A fan draws 6 l/s from front to rear through a UPS to carry off 110 W, and this part guides the air past the heat sinks. Datum: middle of the case's front bottom edge; x right, y back, z up, in mm.

1. Three sinks have their tops at z = 65.6. Two lie at y = 31 to 101, one at y = 119 to 189. Each has an M3 thread in its top, at (x, y) = (-7, 66), (115, 66), (115, 154).
2. The first sink's fins end at x = -34, with open space to a wall at x = -48.5. Those of the other two end at x = 88; a separate film wall guards them, taped to this part's underside at x = 67 to 85, y = 28 to 189.
3. The cover's inside is at z = 85.5. The board's top is at z = 9.6.
4. Three signal leads, up to 3 thick, rise from a card at x = 190, y = 65, 80 and 93, and run rearward above the sinks.
5. Live parts lie below; air reaches 50 °C. Flame-retardant.
6. Room: x = -37 to 211, y = 20 to 219, where a bracket stands.
7. 20,000 are needed a year.

Air takes the easiest way, and here that is the 19.9 mm between the sinks and the cover. The baffle closes it over the sinks. It is 0.8 mm flame-retardant polycarbonate film, die-cut and folded: light, cheap to tool, and harmless if it touches a live part.

The roof lies on the sinks from y = 28 to 189, held by three screws through 3.4 mm holes. Its front edge folds up 18.7 mm and ends 1.2 mm below the cover, so the cover never presses on it.

A second fold hangs 50 mm down beside the first sink, 70 mm long like the sink and 1.2 mm from its fin tips. It keeps air from leaving the fins sideways; the 12.5 mm beyond it stays open, so some air still bypasses.

A slot of 40 x 8 mm lets the three leads up, and the roof then carries them clear of the hot parts.

CAD program (CadQuery, mm):

```python
"""Air baffle. x and y are the brief's; z = 0 is the roof's underside, at z = 65.6 in the brief."""

import cadquery as cq

H = 86.5
M3_CLEAR = 3.4
FILM = 0.8
PCB = 1.6
BOARD_XS = (-36, 208)
BOARD_Z = 8
DECK = BOARD_Z + PCB
SINKS = [(-4, 66), (118, 66), (118, 154)]  # battery converter, inverter, rectifier
SINK_L = 70
SINK_H = 56
SPINE = 6
FIN_L = 24
BAFFLE_YS, BAFFLE_SLOT, DUCT_H, DUCT_GAP = (SINKS[0][1] - SINK_L / 2 - 3, SINKS[2][1] + SINK_L / 2), (190, 79), 50, 1.2
X, Y, Z = cq.Vector(1, 0, 0), cq.Vector(0, 1, 0), cq.Vector(0, 0, 1)


def flange(body, corner, out, up, width, height, t):
    """An edge flange with its reliefs; corner is the middle of the outside corner, from which height is measured."""
    section = cq.Plane(origin=corner, xDir=out, normal=out.cross(up))
    relief = (
        cq.Workplane(section)
        .center(-2.5 * t, 0)
        .box(2.5 * t, t, width + 3, centered=(False, False, True))
    )
    angle = (
        cq.Workplane(section)
        .moveTo(-3 * t, 0)
        .lineTo(-2 * t, 0)
        .tangentArcPoint((0, 2 * t), relative=False)
        .lineTo(0, height)
        .lineTo(-t, height)
        .lineTo(-t, 2 * t)
        .tangentArcPoint((-2 * t, t), relative=False)
        .lineTo(-3 * t, t)
        .close()
        .extrude(width / 2, both=True)
    )
    return body.cut(relief).union(angle)


xs = (SINKS[0][0] - SPINE - FIN_L - DUCT_GAP - FILM, BOARD_XS[1] + 2)
baffle = (
    cq.Workplane("XY")
    .box(xs[1] - xs[0] - 2.5 * FILM, BAFFLE_YS[1] - BAFFLE_YS[0], FILM, centered=False)
    .translate((xs[0] + 2.5 * FILM, BAFFLE_YS[0], 0))
)
baffle = flange(
    baffle, (sum(xs) / 2 + 2, BAFFLE_YS[0], 0), -Y, Z, xs[1] - xs[0] - 4, H - 2.2 - DECK - SINK_H, FILM
)
baffle = flange(baffle, (xs[0], SINKS[0][1] + 1, FILM), -X, -Z, SINK_L, DUCT_H, FILM)

holes = (
    cq.Workplane("XY")
    .pushPoints([(x - SPINE / 2, y) for x, y in SINKS])
    .circle(M3_CLEAR / 2)
    .extrude(FILM)
)
# the control card's leads come up here, and lie on the roof
slot = cq.Workplane("XY").center(*BAFFLE_SLOT).slot2D(40, 8, 90).extrude(FILM)

result = baffle.cut(holes).cut(slot)
```
